- Skirt of a pool cleaner: it spreads the suction over the floor so that the head holds on, also in rounded corners and up walls, and it carries the head over steps and drain covers.
- Runs loose on a round track of 105 mm diameter, between a sole at z = 8.8 and blocks at z = 13.8 (floor is z = 0).
- To fit or change it, an owner works it by hand over the sole: 124 mm across, with two flats 117 mm apart.
- Room: 460 mm overall. A cover of 154 mm diameter hangs down to z = 30.3, and the head's belly is 44 mm up.
- The head weighs about 2 N under water. Flow is 85 to 100 l/min, and the disc must never seal off completely.
- Vinyl liners, chlorine, sun, constant rubbing.
- 40,000 a year, plus spares.

The disc has to bend, rub and stretch, which points to TPU of 90 Shore A, in a polyether grade with a UV stabiliser: polyester grades break down in water. The sheet is 3 mm thick and 350 mm across. It touches the floor on a band from about 155 to 163 mm radius. Each kPa inside that band presses with 75 N, so a little suction outweighs the head. The grip on walls is to be tested.

Seven slits run from 12 mm keyholes to the rim, so the sectors bend separately and the keyholes end the slits without a sharp notch. Seven 11 mm holes and the keyholes, all inside the floor band, keep water coming in.

The hub is 4 mm thick with a 106 mm bore, 0.5 mm a side loose on the track. Going over the sole it stretches up to 17%.

Fifty-six upturned fins reach 205 mm radius and 28 mm height, and lift the edge over steps.

It is moulded through a central web, so the hub has no knit line and the floor face no gate scar. A router cuts the web out.

The part in build123d (millimetres):

```python
"""Finned disc. Seven sectors, each with a single fin on its middle line and a comb of fins at its slit."""

import math
from build123d import *

SECTORS = 7
DISC_D, DISC_BORE, DISC_T = 350, 106, 3
DISC_HUB_D, DISC_HUB_Z = 130, (9.2, 13.2)
LAND_R = (152, 168)  # the band that lies on the floor, before its edges are rounded off
DISH = [(45, 12.5), (68, 12.5), (LAND_R[0], DISC_T), (LAND_R[1], DISC_T), (180, 5)]
RIDGE = [(72, 15.5, 3, -0.8), (78, 16, 5.5, 2.6), (90, 17.5, 7, 5), (108, 20, 7, 4.8), (128, 24, 6, 3.8), (148, 30, 5.5, 2.6), (162, 35, 4.5, 1.4), (170, 38.5, 3.5, -0.6)]  # out, aside, half width, height
COMB_FINS, COMB_PITCH, COMB_ROOT, SINGLE_ROOT = 7, 3.6, 156, 145
FIN_T, FIN_TIP_T = 3, 2.2
FIN_BACK = [(175, 12.5), (188, 16.5), (196, 22.5), (200.7, 27.3)]
FIN_BELLY = [(204.8, 24.8), (200.5, 15.5), (190.5, 7.5), (174, 2.2)]
KEYHOLE_R, KEYHOLE_D, SLIT_W, SLIT_TURN = 95, 12, 1.2, 1.1
INNER_HOLE_R, INNER_HOLE_D = 73, 11
EDGE_HOLE_AT, EDGE_HOLE_D = (160, 14.5), 5
HORSESHOE_R, HORSESHOE_SIZE, HORSESHOE_W, HORSESHOE_H = 143, (22, 12), 3, 2.2
CRESCENT_R, CRESCENT = 215, [(49.5, 2.2), (47.5, 4.6), (38, 5.8)]  # the rim's raised lip at each single fin: its centre, then radius and height
UNDER_RIB_TURNS, UNDER_RIB_R, UNDER_RIB_H = (-3, 3, 18.7, 22.2, 29.2, 32.7), (102, 145), 0.6


def fair(points):
    """A smooth curve inside its control polygon."""
    spans = len(points) - 3
    return Edge.make_bspline(points, [0] * 3 + list(range(spans + 1)) + [spans] * 3, 3)


def closed(edges, *corners):
    """Curves, closed by straight lines through some corners."""
    return Wire([*edges, *Wire.make_polygon([edges[-1] @ 1, *corners, edges[0] @ 0], close=False).edges()])


def turned(profile):
    """A polygon of (radius, height), revolved about z."""
    with BuildPart() as part:
        with BuildSketch(Plane.XZ):
            Polygon(*profile)
        revolve(axis=Axis.Z)
    return part.part


def dish_z(r):
    """Height of the disc's top face."""
    return next(a[1] + (b[1] - a[1]) * (r - a[0]) / (b[0] - a[0]) for a, b in zip(DISH, DISH[1:]) if r <= b[0])


def dish(drop):
    """All that lies under the disc's top face and its fourteen ridges, lowered by drop."""
    def ridge(way):
        def arch(out, aside, half, height):
            z = dish_z(math.hypot(out, aside)) - drop
            line = fair([(out, way * aside + k * half, z + h) for k, h in ((-1.6, -1.5), (-0.9, 0.15 * height - 0.3), (-0.45, 1.1 * height), (0.45, 1.1 * height), (0.9, 0.15 * height - 0.3), (1.6, -1.5))])
            return closed([line], (out, way * aside + 1.6 * half, z - 4), (out, way * aside - 1.6 * half, z - 4))

        return Solid.make_loft([arch(*row) for row in RIDGE])

    with BuildPart() as part:
        with BuildSketch(Plane.XZ):
            with BuildLine():
                top = FilletPolyline(*((r, z - drop) for r, z in DISH), radius=60)
                Polyline((DISH[-1][0], DISH[-1][1] - drop), (DISH[-1][0], -10 - drop), (DISH[0][0], -10 - drop), (DISH[0][0], DISH[0][1] - drop))
            make_face()
        revolve(axis=Axis.Z)
        with PolarLocations(0, SECTORS):
            add([ridge(1), ridge(-1)])
    return part.part


def fin_belly():
    return Edge.make_spline(FIN_BELLY)


def fin(root):
    """An upturned blade that starts at the radius root and reaches past the rim."""
    with BuildPart() as part:
        with BuildSketch(Plane.XZ):
            with BuildLine():
                back = Spline((root, 2), (root + 1.5, 6.5), (root + 6, 9.3), *FIN_BACK)
                belly = fin_belly()
                add(belly)
                TangentArc(back @ 1, belly @ 0, tangent=back % 1)
                Polyline(belly @ 1, (LAND_R[1], 1.4), (root, 1.4), back @ 0)
            make_face()
        extrude(amount=FIN_T, both=True)
        with BuildSketch(Plane.YZ):
            Polygon((-FIN_T / 2, 0), (FIN_T / 2, 0), (FIN_TIP_T / 2, 30), (-FIN_TIP_T / 2, 30))
        extrude(amount=DISC_D, mode=Mode.INTERSECT)
    return part.part


def horseshoe():
    """The low bead round the root of a single fin."""
    long, wide = HORSESHOE_SIZE
    with BuildPart() as part:
        with BuildSketch():
            with Locations((HORSESHOE_R, 0)):
                Ellipse(long, wide)
                Ellipse(long - HORSESHOE_W, wide - HORSESHOE_W, mode=Mode.SUBTRACT)
                Rectangle(2 * long, 3 * wide, align=(Align.MAX, Align.CENTER), mode=Mode.INTERSECT)
        extrude(amount=10)
        with BuildSketch(Plane.XZ):
            near = HORSESHOE_R - long - 1
            Polygon((near, dish_z(near) - 1), (HORSESHOE_R + 1, dish_z(HORSESHOE_R) - 1), (HORSESHOE_R + 1, dish_z(HORSESHOE_R) + 0.5), (near, dish_z(near) + HORSESHOE_H))
        extrude(amount=2 * wide, both=True, mode=Mode.INTERSECT)
    return part.part


def under_rib():
    near, far = UNDER_RIB_R
    with BuildPart() as part:
        with BuildSketch(Plane.XZ):
            Polygon(*((r, dish_z(r) - DISC_T + up) for r, up in ((near, -UNDER_RIB_H), (far, -UNDER_RIB_H), (far, 1), (near, 1))))
        extrude(amount=0.7, both=True)
    return part.part


half, (low, high) = 180 / SECTORS, DISC_HUB_Z
with BuildPart() as part:
    add(dish(0))
    add(dish(DISC_T), mode=Mode.SUBTRACT)
    with PolarLocations(CRESCENT_R, SECTORS):
        add(turned([(0, CRESCENT[0][1]), *CRESCENT, (0, CRESCENT[-1][1])]))
    Cylinder(DISC_D / 2, 60, mode=Mode.INTERSECT)
    add(turned([(DISC_BORE / 2 - 1, low), (DISC_HUB_D / 2 - 1, low), (DISC_HUB_D / 2, low + 1.5), (DISC_HUB_D / 2, high - 1.5), (DISC_HUB_D / 2 - 1.5, high), (DISC_BORE / 2 - 1, high)]))
    add(turned([(0, low - 1), (DISC_BORE / 2 + 1.6, low - 1), (DISC_BORE / 2, low + 0.6), (DISC_BORE / 2, high - 0.8), (DISC_BORE / 2 + 2.8, high + 2), (0, high + 2)]), mode=Mode.SUBTRACT)
    with BuildSketch():
        with PolarLocations(0, SECTORS):
            with Locations((INNER_HOLE_R, 0)):
                Circle(INNER_HOLE_D / 2)
            with Locations(EDGE_HOLE_AT, (EDGE_HOLE_AT[0], -EDGE_HOLE_AT[1])):
                Circle(EDGE_HOLE_D / 2)
        with PolarLocations(KEYHOLE_R, SECTORS, half + SLIT_TURN):
            Circle(KEYHOLE_D / 2)
            Rectangle(DISC_D / 2, SLIT_W, align=(Align.MIN, Align.CENTER))
    extrude(amount=20, both=True, mode=Mode.SUBTRACT)
    comb_fin, rib = fin(COMB_ROOT), under_rib()
    comb = [Rot(0, 0, half + (k - COMB_FINS // 2) * COMB_PITCH) * comb_fin for k in range(COMB_FINS)]
    sector = [fin(SINGLE_ROOT), horseshoe(), *comb, *(Rot(0, 0, turn) * rib for turn in UNDER_RIB_TURNS)]
    with PolarLocations(0, SECTORS):
        add(sector)

result = part.part
```
